This plate closes the spindle end of a flat air cylinder and carries it on the spindle head. Heights run from the mounting face towards the cylinder.

- Head: bore 110 H8, 6 mm deep. On a 245 mm circle, M14 bolts at ±45.5° and ±134.5°, M12 at ±58.5°, ±121.5°, 0° and 170°; 157 kN together.
- Tube, 210 bore with 2 mm lead-ins, stands at height 12; O-ring 205 x 2.
- Four M8 screws through 20 mm posts, 248 mm circle, ±25.5° and ±154.5°, end at height 3.
- A 70 mm rod slides through, with O-ring 69.5 x 3, guide strip 4 x 1.55 and wiper 70 x 78 x 4. Its piston stops at height 19.
- Air pipe on a 170 mm circle at 135°: 14 mm foot ending at height 7, 6 mm outlets at height 13, 0.34 mm misalignment.
- 10 bar, coolant mist.
- Room: 310 mm, 255 mm across the short axis.
- 1,200 a year.

The M8 screws get only about 8 mm of full thread in this plate, which asks for steel: C45, blackened against the mist. It is turned from a sawn round; flats and pockets are milled.

A 110 mm boss, 5 mm high, centres it in the head. On the other side a 209.95 mm spigot centres the tube. It is 6 mm high, which leaves 1 mm to the piston, and its seal groove starts 2.4 mm up, just past the tube's lead-in.

Boss, plate and spigot together give 23 mm of length for wiper, guide strip and rod seal. The bore is 70.5 mm, so the rod runs on the strip and not on steel.

The air pipe's foot stands in a 15.5 mm socket with 0.75 mm of play a side, more than the 0.34 mm misalignment. Round it a 24 mm well, 8 mm deep, leaves the outlets open.

The flats lie 230 mm apart, which keeps 3.5 mm of steel outside the M12 holes.

The model, in build123d:

```python
"""Front plate."""

from math import cos, radians, sin
from build123d import *

BORE = 210
EDGE, BREAK = 0.5, 0.3  # chamfers on outside edges and on narrow lands


def polar(circle, *angles):
    return [(circle / 2 * cos(radians(a)), circle / 2 * sin(radians(a))) for a in angles]


def corners(circle, angle):
    return polar(circle, angle, 180 - angle, 180 + angle, -angle)


def gland(d, seal_z, band_z, wiper_z):
    """The grooves round a rod: what each takes, and its diameter, lower flank and width."""
    return {"seal": (d + 2 * SEAL_DEPTH, seal_z, SEAL_W), "guide band": (d + 2 * BAND_T, band_z, BAND_W + BAND_PLAY),
            "wiper": (d + 2 * WIPER_DEPTH, wiper_z, WIPER_W)}


PLATE_D = 274
PLATE_FLATS = 230
PLATE_T = 12
MOUNT_CIRCLE = 245
MOUNT_HOLES = {15.5: corners(MOUNT_CIRCLE, 45.5), 14: corners(MOUNT_CIRCLE, 58.5) + polar(MOUNT_CIRCLE, 0, 170)}
POSTS = corners(248, 25.5)
SPIGOT_D, SPIGOT_H = BORE - 0.05, 6  # centres the tube
SPIGOT_LAND, SPIGOT_GROOVE_D, SPIGOT_GROOVE_W = 2.4, 206.8, 2.5  # the tube seal lies past the tube's lead-in
BORE_PLAY = 0.5  # the rod runs on the guide strip, clear of the steel
SEAL_DEPTH, SEAL_W = 2.6, 3.8  # groove of the rod seal
BAND_T, BAND_W, BAND_PLAY = 1.55, 4, 0.25  # guide strip 4 x 1.55
WIPER_DEPTH = 4
WIPER_W = 4
MOUTH_PLAY = 5  # round the wiper's lip
WELL_D = 24  # of the well that lets the air in under the piston
BOSS_D, BOSS_H = 110, 5  # the boss centres it in the spindle head
ROD_SEAL_Z, ROD_BAND_Z, ROD_WIPER_Z = 11.5, 5.5, -0.5  # lower flanks of the grooves
WELL_DEPTH, SOCKET_D, SOCKET_DEPTH = 8, 15.5, 3  # the air pipe's foot stands in the socket
RETURN_PORT, UNCLAMP_PORT = polar(170, 135, -45)
SCREW_D = 8
ROD_D = 70
ROD_GROOVES = gland(ROD_D, ROD_SEAL_Z, ROD_BAND_Z, ROD_WIPER_Z)
UP = (Align.CENTER, Align.CENTER, Align.MIN)
DOWN = (Align.CENTER, Align.CENTER, Align.MAX)


def ring(inner, outer, z, height):
    """A plain ring; taken away, it leaves a groove."""
    with BuildPart() as body:
        with BuildSketch(Plane.XY.offset(z)):
            Circle(outer / 2)
            Circle(inner / 2, mode=Mode.SUBTRACT)
        extrude(amount=height)
    return body.part


def rims(body, d, z):
    """The circular edges of diameter d at height z."""
    return [e for e in body.edges().filter_by(GeomType.CIRCLE) if abs(2 * e.radius - d) < 0.01 and abs(e.arc_center.Z - z) < 0.01]


def plate_blank(post_hole):
    """The plate's outline and through holes, from z = 0 up."""
    with BuildPart() as plate:
        with BuildSketch():
            Circle(PLATE_D / 2)
            Rectangle(PLATE_D, PLATE_FLATS, mode=Mode.INTERSECT)
            for d, places in {**MOUNT_HOLES, post_hole: POSTS}.items():
                with Locations(places):
                    Circle(d / 2, mode=Mode.SUBTRACT)
        extrude(amount=PLATE_T)
        chamfer(plate.edges().filter_by(Plane.XY), EDGE)
    return plate.part


def spigot():
    """The pilot for the tube with its seal groove, from z = 0 up."""
    with BuildPart() as pilot:
        Cylinder(SPIGOT_D / 2, SPIGOT_H, align=UP)
        chamfer(rims(pilot, SPIGOT_D, SPIGOT_H), BREAK)
        add(ring(SPIGOT_GROOVE_D, BORE, SPIGOT_LAND, SPIGOT_GROOVE_W), mode=Mode.SUBTRACT)
    return pilot.part


bore, mouth, inside = ROD_D + BORE_PLAY, ROD_D + MOUTH_PLAY, PLATE_T + SPIGOT_H
with BuildPart() as plate:
    add(plate_blank(SCREW_D))
    Cylinder(BOSS_D / 2, BOSS_H, align=DOWN)
    with Locations((0, 0, PLATE_T)):
        add(spigot())
    Hole(bore / 2)
    add(ring(ROD_D, mouth, -BOSS_H, BOSS_H + ROD_WIPER_Z), mode=Mode.SUBTRACT)
    add([ring(ROD_D, *groove) for groove in ROD_GROOVES.values()], mode=Mode.SUBTRACT)
    chamfer(rims(plate, BOSS_D, -BOSS_H) + rims(plate, bore, inside), EDGE)
    chamfer(rims(plate, mouth, -BOSS_H), BREAK)
    with Locations((*RETURN_PORT, inside)):
        CounterBoreHole(SOCKET_D / 2, WELL_D / 2, WELL_DEPTH, WELL_DEPTH + SOCKET_DEPTH)

result = plate.part
```
